Where the 30 mm shaft of a spin rinse dryer leaves the bowl, this part holds a labyrinth seal, feeds it with nitrogen and carries the bearing housing; the axis falls 10° toward the bearings, which must stay dry. Measured rearward from the inner face of the bowl's back (8 mm of 316L with a 70 mm hole), the 47.1 mm seal lies at 3–16 mm with its gas groove at 9–13 mm, a 44 mm slinger at 17–20 mm, and the housing's 120 mm flange at 26 mm, with a 61.97 mm spigot reaching 4.5 mm forward and four M6 bolts on a 72 mm square. The gas fitting, R1/8, sits 20° clockwise from the top as seen from the door; unbalance of 95 N turns at 2,800 rpm, 163 mm ahead of the flange, and 300 are needed a year.

Seal and bearings must share one axis, and water must run back into the bowl. I turn the boss from 316L, weld it into the back, then finish its end face, 62 mm register and 47 mm seal seat together, because welding distorts them.

The mouth clears the shaft by 1 mm and widens from 32 to 35 mm over 3 mm. That is a 27° slope, so even on the 10° axis its floor falls 17° toward the bowl. A 4 mm weep hole at the bottom lies under the slinger.

The gas port enters the rim at 17.5 mm and leans 10°, so its 2.5 mm duct meets the seal's groove at 11 mm. Drilled straight in at 11 mm, the 9.7 mm thread would break through the rim's front face at 8 mm.

Unbalance tips the housing with 95 × 0.163 = 15.5 N m, or at most 15.5 / 0.102 = 152 N a bolt, for M6 threads 11 mm deep.

CAD program (FreeCAD, mm):

```python
"""Drive boss. Takes the shaft seal, feeds it with the bowl's purge gas, and centres the bearing housing. Its coned mouth drains into the bowl"""

import FreeCAD as App
import Part
from FreeCAD import Vector

BOWL_DEPTH, BOWL_BACK_T = 250, 8
R18 = (9.73, 0.907)
SEAL_AT = 253
SLINGER_AT = 267
BOSS_END = 276
SEAL_D = 30
SEAL_OD = 47
BOSS_SPIGOT = 70
HOUSING_SPIGOT = 62
WEEP_D = 4
PURGE_DUCT = 2.5
PURGE_CLOCK, PURGE_AT, PURGE_LEAN = 20, 267.5, 10
SLINGER_T = 3
REGISTER = 5  # depth of the housing's seat in the boss
FLANGE_D = 120
PURGE_PORT = (App.Placement(Vector(0, 0, 0), App.Rotation(Vector(0, 0, 1), PURGE_CLOCK))
              * App.Placement(Vector(0, FLANGE_D / 2, PURGE_AT - BOWL_DEPTH),
                              App.Rotation(Vector(1, 0, 0), PURGE_LEAN - 90)))  # in the drive boss's rim, z outward
FLANGE_BOLTS = [(x, y) for x in (-36, 36) for y in (-36, 36)]
FRONT = Vector(0, -1, 0)
DOWN = Vector(0, 0, -1)
COARSE = {2: 0.4, 3: 0.5, 4: 0.7, 5: 0.8, 6: 1, 8: 1.25, 12: 1.75}


def half_section(*corners):
    """The section (r, z) of a turned piece."""
    points = [Vector(r, 0, z) for r, z in corners]
    return Part.Face(Part.makePolygon(points + points[:1]))


def at_z(points, z):
    return [Vector(x, y, z) for x, y in points]


def drill(points, way, d, depth):
    return [Part.makeCylinder(d / 2, depth, p, way) for p in points]


def thread_of(size):
    """Diameter, pitch and tap drill."""
    d, pitch = size if isinstance(size, tuple) else (size, COARSE[size])
    return d, pitch, round(d - pitch, 1)


def tap(points, way, size, depth):
    """Blind threads, with the tap drill two pitches deeper. size: a coarse thread's diameter, or (diameter, pitch)."""
    d, pitch, core = thread_of(size)
    return drill(points, way, d, depth) + drill(points, way, core, depth + 2 * pitch)


length, lip = BOSS_END - BOWL_DEPTH, SEAL_AT - BOWL_DEPTH
spigot, seat = BOSS_SPIGOT / 2 - 0.1, length - REGISTER
port = PURGE_PORT.multVec(Vector(0, 0, 1))
inward = PURGE_PORT.Rotation.multVec(Vector(0, 0, -1))

piece = half_section(
    (SEAL_D / 2 + 2.5, 0), (spigot, 0), (spigot, BOWL_BACK_T), (FLANGE_D / 2, BOWL_BACK_T), (FLANGE_D / 2, length),
    (HOUSING_SPIGOT / 2, length), (HOUSING_SPIGOT / 2, seat), (SEAL_OD / 2 + 0.5, seat), (SEAL_OD / 2, seat - 1.5),
    (SEAL_OD / 2, lip), (SEAL_D / 2 + 1, lip),
).revolve(Vector(0, 0, 0), Vector(0, 0, 1), 360)

holes = tap(at_z(FLANGE_BOLTS, length), DOWN, 6, 11)
holes += drill([Vector(0, 0, SLINGER_AT - BOWL_DEPTH + SLINGER_T / 2)], FRONT, WEEP_D, FLANGE_D)  # weep hole
holes += tap([port], inward, R18, 9)
holes += drill([port], inward, PURGE_DUCT, (FLANGE_D - SEAL_OD) / 2 + 3)

result = piece.cut(holes).removeSplitter()
Part.show(result)
```
